Background: a petrol engine of 14 kg and a generator of 3.5 kg stand on a mower's 3 mm deck. The cutter, pulleys, generator plate, fuel and oil add about 5 kg. A pair of these members runs lengthwise below engine and generator, one each side of a belt drive.

Requirements:
- Span the 435 mm between two cross beams, each 25 mm deep and welded to the deck's underside. Both ends are welded to them, and the upper edges to the deck.
- Stay between the belt pulley's rim, 42 mm from the centre line, and the engine's bolt heads, which begin at 80 mm.
- Stay above a belt guard whose floor is 26.5 mm below the deck.
- Stiffen the deck against an engine running at 60 Hz, and take bumps of 3 g.
- 600 pieces a year.

The room is 38 mm wide and 26.5 mm deep, and I want as much depth as it allows, since stiffness grows fastest with depth. A 25 mm square tube with a 1.5 mm wall leaves 1.5 mm above the guard and matches the beams' depth, so each end meets a full face to weld to. Across, it leaves 13 mm to share between pulley and bolt heads.

S235 tube is sawn square to 435 mm. The bump load is small: 22.5 kg at 3 g is 660 N for the pair. The section is there to keep the frame's natural frequency above the engine's 60 Hz.

Both ends are closed by welding, so a 4 mm hole in the middle of the lower wall lets the heated air out. It also drains the tube.

The model, in CadQuery:

```python
"""Engine bearer. Runs from beam to beam under engine and generator, close beside the belt.
x starts at the front beam's face; y = z = 0 is the tube's axis, 12.5 mm below the deck's underside"""

import cadquery as cq

TUBE_WALL = 1.5
TUBE_R = 2.5
VENT_D = 4
BEARER = 25
BEAM_X = (-200, 260)
BEARER_X0 = BEAM_X[0] + BEARER / 2
BEARER_X1 = BEAM_X[1] - BEARER / 2


def square_bar(side, length, r):
    """Square bar with rounded edges along x from 0."""
    return cq.Workplane("YZ").rect(side, side).extrude(length).edges("|X").fillet(r)


def square_tube(side, length):
    """Square tube along x from 0."""
    inside = square_bar(side - 2 * TUBE_WALL, length, TUBE_R - TUBE_WALL)
    return square_bar(side, length, TUBE_R).cut(inside)


length = BEARER_X1 - BEARER_X0
vent = cq.Workplane("XY").center(length / 2, 0).circle(VENT_D / 2).extrude(-BEARER)
bearer = square_tube(BEARER, length).cut(vent)

result = bearer
```
